Two cables leave a motor's side under a hood. This piece closes the hood from below and covers the soldered joints beside it. Distances x from the motor's axis, z down from the hood's underside.

- Hood: 24.5 mm wide, to x = 45.5; M2 threads at (41, ±10). Its cavity ends at x = 37.4 and y = ±10.
- Cables 6.4 mm, at y = ±3.8, centred on z = 0, leaving along +x; 80 N pull each. The hood's rib, x = 37.4 to 39.4, bites 0.5 mm into them.
- Rubber seal in the hood's pocket, x = 39.4 to 43.9, 15.8 mm wide; its lower half is open, 4.65 mm high when free.
- Motor's side at x = 29.7, leaning out to 30.0 at z = 18; a foam seal, squeezed to 1 mm, lies against it.
- Opening in that side: 15 mm wide, z = 9 to 18. A solder tab, 12.4 mm wide, reaches x = 33.3 at z = 10.8 to 12.
- Dust; 20,000 a year.

Two jobs give two limbs: a foot, 6 mm thick, under the hood and an upright along the motor's side. Both are one A380 die casting, parted on the seam with the hood.

The foot mirrors the hood. It has a half pocket 4.4 mm deep for the rubber seal, and a rib that bites 0.5 mm into the jackets from below. Two 2.4 mm holes take the M2 screws.

Whether this grip holds 80 N is still open. By friction alone, at 0.4 on two sides, each jacket needs 80 / (2 × 0.4) = 100 N of squeeze. Under a rib it touches about 3.4 x 1.8 mm, so that is 16 MPa, more than a soft jacket gives at this bite. The ribs' edges and the rubber seal must hold the rest. Pull each cable at 80 N in a machined sample before the die is cut; if one slips, the ribs must bite deeper.

The upright is 19.5 mm long, so it passes the opening's end by 1.5 mm. Inside it a channel 15.8 mm wide turns the wires down to the tab and leaves about 1.8 mm beyond the tab's end. Its outer wall is a little over 2 mm thick.

The foam pushes the clamp away from the motor. Two tongues, 1.5 mm high, stand in the hood's cavity with 0.1 mm of play and take that push, so the screws needn't locate the piece.

The part in build123d (millimetres):

```python
"""Lead clamp."""

import math
from functools import cache
from build123d import *

FRAME = 60
DRAFT = 1  # outside of the die castings
CORE_DRAFT = 2  # their inside
CAST_R = 0.6  # in their inside corners
STOCK = 0.5  # turned off the motor's end casting, where its side begins to lean
M2_CLEAR = 2.4
BELL_L = 12
LAND = 6  # the foot's thickness; the seam lies as far above the motor's end casting
WALL = 2
HOOD_REACH, HOOD_W = 45.5, 24.5
CLAMP_OUT = 7.5  # the upright's outside stands so far off the motor's side
CLAMP_LAP = 1.5  # its nose passes the end of the motor's opening by so much
CLAMP_TIP_R, CLAMP_NOSE_R, CLAMP_EDGE_R = 2.5, 1.5, 0.6
NOSE_WALL = 3
TONGUE_H, TONGUE_PLAY = 1.5, 0.1  # two tongues locate the clamp in the hood and take the gasket's push
GASKET_ROOM = 1
CLAMP_SCREW_X, CLAMP_SCREW_Y = 41, 10
LEAD_D, LEAD_Y = 6.4, 3.8
LEAD_PLAY = 0.4
POCKET_X, POCKET_L, POCKET_W, POCKET_H = 39.4, 4.5, 15.8, 8.8  # for the grommet, with room for it to bulge
RIB, PINCH_W, PINCH_H = 1.8, 15, 5.4  # cord grip behind the grommet: the ribs of hood and clamp each bite 0.5 into the jackets
FROM_X = (Align.MIN, Align.CENTER)


def lean(height, degrees=DRAFT):
    """How far a drafted face leans over that height."""
    return height * math.tan(math.radians(degrees))


CLAMP_SCREWS = [(CLAMP_SCREW_X, side * CLAMP_SCREW_Y) for side in (1, -1)]
CLAMP_L = LAND + BELL_L + CLAMP_LAP
CLAMP_BACK = FRAME / 2 - lean(STOCK + BELL_L + LAND) + GASKET_ROOM  # at the seam; it leans with the motor's side
CLAMP_HALF = HOOD_W / 2 - lean(LAND)


def rounded(corners):
    """A polygon from (x, y, radius) corners."""
    with BuildSketch() as outline:
        Polygon(*[(x, y) for x, y, r in corners], align=None)
        for x, y, r in corners:
            if r:
                fillet(outline.vertices().sort_by_distance((x, y, 0))[0], r)
    return outline.sketch


def drafted(outline, start, height, degrees=DRAFT, edge=0):
    """An outline extruded up or down from z = start, its walls leaning in by the draft, its far edge rounded."""
    base = Plane((0, 0, start), z_dir=(0, 0, math.copysign(1, height)))
    with BuildPart() as prism:
        extrude(Pos(0, 0, start) * outline, abs(height), dir=base.z_dir)
        walls = [face for face in prism.faces() if abs(face.normal_at().Z) < 0.5]
        draft(walls, base, degrees)
        if edge:
            fillet(prism.faces().sort_by(Axis(base.origin, base.z_dir))[-1].edges(), edge)
    return prism.part


def lead_way(reach=HOOD_REACH + 2):
    """The way of both leads, about the seam at z = 0: narrow between the ribs of the cord grip, wide in the outer wall."""
    start, middle = POCKET_X - RIB - 1, POCKET_X + POCKET_L / 2
    with BuildPart() as way:
        with BuildSketch(Plane.YZ.offset(start)):
            SlotOverall(PINCH_W, PINCH_H)
        extrude(amount=middle - start)
        with BuildSketch(Plane.YZ.offset(middle)):
            SlotCenterToCenter(2 * LEAD_Y, LEAD_D + LEAD_PLAY)
        extrude(amount=reach - middle)
    return way.part


def grommet_seat():
    with BuildSketch() as seat:
        with Locations((POCKET_X, 0)):
            RectangleRounded(POCKET_L, POCKET_W, 0.8, align=FROM_X)
    return seat.sketch


def clamp_room(start=FRAME / 2 - 2):
    """The channel in which the phase wires turn from the hood down to the coil board's tab."""
    with BuildPart() as room:
        with BuildSketch():
            with Locations((start, 0)):
                RectangleRounded(FRAME / 2 + CLAMP_OUT - WALL - start, POCKET_W, 1.5, align=FROM_X)
        extrude(amount=CLAMP_L - NOSE_WALL, taper=CORE_DRAFT)
        fillet(room.faces().sort_by(Axis.Z)[-1].edges(), CAST_R)
    return room.part


def clamp_tongue():
    """Lies in the corner between the hood's side wall and its rib."""
    inset = lean(LAND, CORE_DRAFT) + TONGUE_PLAY
    start, end, inner, outer = CLAMP_BACK + 0.5, POCKET_X - RIB - inset, POCKET_W / 2 + 0.1, HOOD_W / 2 - WALL - inset
    return drafted(rounded([(start, inner, 0.4), (end, inner, 0.4), (end, outer, 1.2), (start, outer, 0.4)]), 0, -TONGUE_H, 5)


@cache
def cast_lead_clamp():
    """z = 0 lies on the hood's underside, and z runs down the motor's side."""
    upright, tip = FRAME / 2 + CLAMP_OUT, HOOD_REACH - lean(LAND)
    with BuildPart() as clamp:
        for out, high in ((upright, CLAMP_L), (tip, LAND)):  # upright and foot
            add(drafted(rounded([(CLAMP_BACK, -CLAMP_HALF, 0), (out, -CLAMP_HALF, 0), (out, CLAMP_HALF, 0), (CLAMP_BACK, CLAMP_HALF, 0)]), 0, high))
        for x, z, radius in ((tip, LAND, CLAMP_TIP_R), (upright, CLAMP_L, CLAMP_NOSE_R), (upright, LAND, 2 * CLAMP_EDGE_R)):
            fillet(clamp.edges().sort_by_distance((x, 0, z))[0], radius)
        fillet([e for e in clamp.edges() if abs(e.center().Y) > 1 and e.center().X > CLAMP_BACK + 1 and e.center().Z > 0.1], CLAMP_EDGE_R)
        add(clamp_room(), mode=Mode.SUBTRACT)
        extrude(grommet_seat(), POCKET_H / 2, taper=CORE_DRAFT, mode=Mode.SUBTRACT)
        with BuildSketch():  # room for the jackets' ends, from the channel to the rib
            with Locations((upright - WALL - 3, 0)):
                RectangleRounded(POCKET_X - RIB - upright + WALL + 3, POCKET_W, 0.8, align=FROM_X)
        extrude(amount=POCKET_H / 2, taper=CORE_DRAFT, mode=Mode.SUBTRACT)
        add(lead_way(), mode=Mode.SUBTRACT)
        add([clamp_tongue(), mirror(clamp_tongue(), Plane.XZ, mode=Mode.PRIVATE)])
    return clamp.part


with BuildPart() as clamp:
    add(cast_lead_clamp())
    with Locations(*CLAMP_SCREWS):
        Hole(M2_CLEAR / 2)

result = clamp.part
```
